A small grinding spindle is to be taken off a robot arm and put back as a unit. The part joins the spindle's holder to an adapter that stays on the arm. Positions are in mm from the arm's tool axis, sideways and up.

- Adapter: flat, 104 across, with a central recess 30 wide and 5 deep, and M6 threads 15 deep at (±40, ±18).
- Holder: a split block 60 wide, centred on the axis. Only its fixed half, on the positive side, may be fastened; it has M6 threads, 13 deep, at (22, −32), (22, 2) and (22, 32).
- Hose bracket: a plate 8 thick, held to the holder's positive side by two M6 screws. Down to 40 under the axis it starts 8 in front of the holder's rear face, and it lies partly in front of the adapter's thread at (40, −18). From 48 under the axis it runs back past the adapter.
- Grinding point: 145 under the tool axis.
- The adapter's screws must be reachable from the front with the holder in place.
- Load: a 2 kg tool, about 0.4 kN in a crash, and up to 163 N of pull from a hose.
- Dust and coolant; 800 a year.

Two sets of screws point in opposite directions through one thin disc. Those to the holder go in from behind and are fitted first, on the bench. Their heads are sunk 7 mm, and an M6 head is 6 mm high, so nothing touches the adapter. The four screws to the adapter go in from the front. At 40 mm from the middle their 10 mm heads clear the side of the holder by 5 mm. The hose bracket, though, overlaps the head at (40, −18) by 3 mm, only 2 mm in front of it, and blocks the key. So the arm is brought to where the hose hangs slack, as a pull of up to 163 N would snatch the loose bracket away. Then the bracket's two screws come out first, and it goes back on last.

A thickness of 14 mm leaves 7 mm of metal under the sunk heads, which is ample for these loads in 6061-T6.

The disc is turned with its spigot, so the tool returns to the same centre each time. The spigot is 4 mm high, 1 mm short of the recess's floor, and has 0.04 mm of play. But it doesn't set the disc's angle, and the screws have 0.3 mm of play each way in their 6.6 mm holes, 43.9 mm from the middle: with them alone the disc could turn by 0.4° each way and the grinding point could move by 1 mm. So a pin sets the angle, in a radial slot in the disc's back at (−40, 0), 6 mm F7 wide, 7 mm long and 6.5 mm deep, which slides over the pin. The slot leaves the centring to the spigot, whose play still lets the grinding point move by about 0.1 mm each way. The pin, 6 mm m6 and 12 mm long, is pressed into the adapter and stands out 6 mm. The adapter's designer is asked for its hole at (−40, 0), a press fit 6 mm wide and 6.5 mm deep. The outside matches the adapter's 104 mm. The holes are drilled from both sides, the slot is milled from behind, and the edges are tumbled.

CAD program (build123d, mm):

```python
"""Tool plate. X is sideways, Y up and +Z to the front, along the tool axis; z = 0 is the face on the adapter."""

import math
from collections import namedtuple
from build123d import *

WAYS = {"+X": (1, 0, 0), "-X": (-1, 0, 0), "+Y": (0, 1, 0), "-Y": (0, -1, 0), "+Z": (0, 0, 1), "-Z": (0, 0, -1)}
ORIGIN = (0, 0, 0)
CLEARANCE = {3: 3.4, 4: 4.5, 5: 5.5, 6: 6.6, 8: 9, 10: 11, 12: 13.5, 16: 18, 20: 22}
DRILL_POINT = 140
PLAY = 0.04
PIN_FLOAT = 0.5  # how far the clocking pin floats each way in its radial slot
Holes = namedtuple("Holes", "kind way points d depth through spot pitch toward", defaults=(None,))


def plane(at=ORIGIN, way="+Z"):
    return Plane(tuple(at), x_dir=(0, 1, 0) if "X" in way else (1, 0, 0), z_dir=WAYS[way])


def place(at=ORIGIN, way="+Z", spin=0):
    return plane(at, way).location * Rot(0, 0, spin)


def corners(a, b):
    return [(a, b), (-a, b), (-a, -b), (a, -b)]


def clear(way, points, size, depth, spot=None):
    return Holes("drill", way, points, CLEARANCE[size], depth, True, spot, None)


def slotted(way, points, d, toward):
    return Holes("slot", way, points, d, d + 0.5, False, None, None, toward)


NOTCH_DEPTH = 1.5
ADAPTER_D = 104
TOOL_PLATE_T = 14
TOOL_PILOT = 30
TOOL_SCREWS = corners(40, 18)
HOLDER_SCREWS = [(22, -32), (22, 2), (22, 32)]
TOOL_PIN = (-40, 0)  # pressed into the adapter; it only clocks the plate, which the spigot centres
TOOL_PLATE_HOLES = [clear("+Z", [(*p, TOOL_PLATE_T) for p in TOOL_SCREWS], 6, TOOL_PLATE_T), clear("-Z", [(*p, 7) for p in HOLDER_SCREWS], 6, TOOL_PLATE_T - 7, (11, 7)), slotted("-Z", [(*TOOL_PIN, 0)], 6, ORIGIN)]


def rounded(points, on=Plane.XY, radius=0):
    """A sketch through the corners (u, v) or (u, v, radius)."""
    with BuildSketch(on) as sketch:
        with BuildLine():
            Polyline([p[:2] for p in points], close=True)
        make_face()
        for u, v, r in [(*p, radius)[:3] for p in points]:
            if r:
                fillet(sketch.vertices().sort_by_distance((u, v, 0))[0], r)
    return sketch.sketch


def revolved(profile, at=ORIGIN, way="+Z"):
    """The profile (r, z) or (r, z, radius) turned about way."""
    on = plane(at, way)
    with BuildPart() as solid:
        revolve(rounded(profile, Plane(on.origin, x_dir=on.x_dir, z_dir=-on.y_dir)), Axis(on.origin, on.z_dir))
    return solid.part


def pilot_drill(holes):
    """Diameter and full depth of the drill that goes before a tap or reamer."""
    if holes.kind == "tap":
        return round(holes.d - holes.pitch + 0.01, 1), holes.depth + 2 * holes.pitch
    return (holes.d - 0.2, holes.depth + 0.5) if holes.kind == "ream" else (holes.d, holes.depth)


def pin_slot(holes, point):
    """As wide as its pin, F7, to slide over it."""
    with BuildPart() as solid:
        with BuildSketch(Plane(point, x_dir=Vector(holes.toward) - Vector(point), z_dir=WAYS[holes.way]).offset(-holes.depth)):
            SlotCenterToCenter(2 * PIN_FLOAT, holes.d)
        extrude(amount=holes.depth + 0.5)
    return solid.part


def drilled(*sets):
    """What drills, taps, reamers, counterbores and slot mills take away."""
    out = []
    for holes in sets:
        if holes.kind == "slot":
            out += [pin_slot(holes, p) for p in holes.points]
            continue
        r, (drill, deep) = holes.d / 2, pilot_drill(holes)
        mouth = [(0, holes.spot[1] + 1), (holes.spot[0] / 2, holes.spot[1] + 1), (holes.spot[0] / 2, 0), (r, 0)] if holes.spot else [(0, 0.5), (r, 0.5)]
        tip = deep + drill / 2 / math.tan(math.radians(DRILL_POINT / 2))
        end = [(r, -holes.depth - 0.5), (0, -holes.depth - 0.5)] if holes.through else [(r, -holes.depth), (drill / 2, -holes.depth), (drill / 2, -deep), (0, -tip)]
        tool = revolved(mouth + end)
        out += [place(p, holes.way) * tool for p in holes.points]
    return out


def bored(bore):
    """A seat with its lead-in."""
    r = bore.d / 2
    mouth = [(r + bore.lead, 0.5), (r + bore.lead, 0), (r, -bore.lead)] if bore.lead else [(r, 0.5)]
    return revolved([(0, 0.5), *mouth, (r, -bore.depth), (0, -bore.depth)], bore.at, bore.way)


def notched(notch):
    """What a pointed cutter takes away along a notch."""
    start, end, up = Vector(notch.start), Vector(notch.end), Vector(WAYS[notch.way])
    with BuildPart() as solid:
        for rise in (0.05, 2 * NOTCH_DEPTH):
            with BuildSketch(Plane((start + end) / 2 + up * (rise - NOTCH_DEPTH), x_dir=end - start, z_dir=up)):
                SlotCenterToCenter((end - start).length, 2 * rise)
        loft(ruled=True)
    return solid.part


def machine(bores=(), holes=(), notches=()):
    """Cuts seats, holes and notches into the part that is being built."""
    for bore in bores:
        add(bored(bore), mode=Mode.SUBTRACT)
    if holes:
        add(drilled(*holes), mode=Mode.SUBTRACT)
    for notch in notches:
        add(notched(notch), mode=Mode.SUBTRACT)


def stepped(steps, z=0, lead=0.5):
    """The outside (r, z) of steps (diameter, length), chamfered at both ends."""
    points = []
    for d, length in steps:
        points += [(d / 2, z), (d / 2, z + length)]
        z += length
    (r0, z0), (r1, z1) = points[0], points[-1]
    return [(r0 - lead, z0), (r0, z0 + lead), *points[1:-1], (r1, z1 - lead), (r1 - lead, z1)]


def tool_plate_profile():
    return [(0, -4), *stepped([(TOOL_PILOT - PLAY, 4), (ADAPTER_D, TOOL_PLATE_T)], -4, 1), (0, TOOL_PLATE_T)]


with BuildPart() as part:
    add(revolved(tool_plate_profile()))
    machine(holes=TOOL_PLATE_HOLES)

result = part.part
```
